The last piece of a 50 kg robot arm: customers bolt their grippers to it, and it is fixed to the wrist's reducer.

Angles are about the common axis.
- Tool side, to ISO 9409-1-80-6-M8: spigot 100 mm, 8 mm long; recess 50 H7, 6 mm deep; six M8 threads on an 80 mm circle from 0°; dowel hole 8 H7 at 40 mm, 270°. We also want a 6 H7 hole at 42 mm, 90°.
- Reducer side: face 100 mm across, with a recess of 44 mm, 5 mm deep; eight M6 threads on a 66 mm circle at 18, 42, 138, 162, 198, 222, 318 and 342°; a 5 mm pin at 29 mm, 270°, standing out 6 mm.
- Old grease leaves the reducer along the axis, through an M14 × 1.5 plug.

Peaks: 410 N m of twist and about 330 N m of bending. Coolant splashes it. Grippers are changed often. 300 a year.

Frequent gripper changes wear threads and dowel holes, so I chose C45 over aluminium. It is turned, then drilled, tapped and reamed; left bare, it needs oiling against rust.

The standard settles the front. Behind the 8 mm spigot I leave a rim 104 mm across and 6 mm thick, which makes 14 mm in all and gives the M8 threads that full depth. At the back, a 4.5 mm spigot centres the flange in the reducer, and a reamed hole takes the pin. The spigot has play and the M8 holes go right through, so a liquid gasket between the faces keeps the grease in and the coolant out.

The eight M6 screws share 410 / 0.033 = 12.4 kN from the twist, about 1.6 kN each. They must be of class 12.9: each then clamps with about 15 kN, which at a friction of 0.12 holds 1.8 kN. The bending pulls at the worst-placed screw with about 3 kN, far less than its clamping force. They go in from the front, so their heads are sunk 6.5 mm, just below the tool's face. At the given angles they sit between the M8 threads, with nearly 4 mm of steel left.

The grease plug is screwed into the floor of the 50 mm recess, which is 12.5 mm thick there. It lies below the tool's face and can be reached once the gripper is off.

The part in FreeCAD (millimetres):

```python
"""Tool flange."""

from math import cos, radians, sin, tan

import FreeCAD as App
import Part
from FreeCAD import Vector

LEAD = 0.5  # lead-in chamfer
PLAY = 0.04  # off the spigot of a pilot
CLEAR = {3: 3.4, 4: 4.5, 5: 5.5, 6: 6.6, 8: 9, 10: 11, 12: 13.5, 16: 17.5, 20: 22}
SINK = {4: 8, 5: 10, 6: 11, 8: 15, 10: 18, 12: 20, 16: 26}
PLUG_D = 14
PLUG_SUNK = 2
OVER = 0.5  # metal above the plane
X, Z = Vector(1, 0, 0), Vector(0, 0, 1)


def polar(r, angle):
    return r * cos(radians(angle)), r * sin(radians(angle))


def ring(d, count):
    """count: a number of even places, or their angles."""
    return [polar(d / 2, angle) for angle in (count if isinstance(count, tuple) else [360 * k / count for k in range(count)])]


def turn(section):
    """Revolves a half section of (radius, height) points about the z axis."""
    points = [Vector(r, 0, z) for r, z in section]
    return Part.Face(Part.makePolygon(points + points[:1])).revolve(Vector(0, 0, 0), Z, 360)


def reamed(d, depth):
    """A blind hole down from z = 0, drilled 0.2 under size and 1 deeper than it is reamed."""
    core = d - 0.2
    drilled = depth + 1
    point = 140  # the drill's
    return turn([
        (0, OVER),
        (d / 2, OVER),
        (d / 2, -depth),
        (core / 2, -depth),
        (core / 2, -drilled),
        (0, -drilled - core / 2 / tan(radians(point / 2))),
    ])


# The reducer's carrier, whose face lies on z = 0
CARRIER_RING = (66, (18, 42, 138, 162, 198, 222, 318, 342))
SPIGOT = -44  # negative: a recess
DOWEL = (5, 12)  # across, long

TOOL_FLANGE_T = 14
PILOT_R = -SPIGOT / 2 - PLAY
TOOL_FLANGE = [
    (0, -4.5),
    (PILOT_R - LEAD, -4.5),
    (PILOT_R, -4.5 + LEAD),
    (PILOT_R, 0),
    (52 - LEAD, 0),
    (52, LEAD),
    (52, 6 - LEAD),
    (52 - LEAD, 6),
    (50, 6),
    (50, TOOL_FLANGE_T - LEAD),
    (50 - LEAD, TOOL_FLANGE_T),
    (25 + LEAD, TOOL_FLANGE_T),
    (25, TOOL_FLANGE_T - LEAD),
    (25, TOOL_FLANGE_T - 6),
    (0, TOOL_FLANGE_T - 6),
]

# Dowel hole in the carrier side
TOOL_DOWEL = reamed(DOWEL[0], DOWEL[1] / 2 + 1)
TOOL_DOWEL.Placement = App.Placement(Vector(0, -29, 0), App.Rotation(X, 180))

# Countersunk grease port, through the floor of the recess
TWIST_OUTLET = turn([
    (0, 2),
    (PLUG_D / 2 + PLUG_SUNK + 2, 2),
    (PLUG_D / 2, -PLUG_SUNK),
    (PLUG_D / 2, -13),
    (0, -13),
]).translated(Vector(0, 0, TOOL_FLANGE_T - 6))

# Counterbored clearance holes for the carrier's screws
screw_hole = turn([
    (0, OVER),
    (SINK[6] / 2, OVER),
    (SINK[6] / 2, -6.5),
    (CLEAR[6] / 2, -6.5),
    (CLEAR[6] / 2, -TOOL_FLANGE_T - 0.5),
    (0, -TOOL_FLANGE_T - 0.5),
])
TOOL_SCREWS = [screw_hole.translated(Vector(x, y, TOOL_FLANGE_T)) for x, y in ring(*CARRIER_RING)]

# M8 threads and an 8 mm reamed hole, all through, and a blind 6 mm reamed hole
TOOL_HOLES = TOOL_SCREWS + [
    Part.makeCylinder(8 / 2, TOOL_FLANGE_T + 2 * OVER, Vector(x, y, -OVER))
    for x, y in ring(80, 6) + [(0, -40)]
]
TOOL_HOLES.append(reamed(6, 10).translated(Vector(0, 42, TOOL_FLANGE_T)))

result = turn(TOOL_FLANGE).cut(TOOL_HOLES + [TOOL_DOWEL, TWIST_OUTLET])
Part.show(result)
```
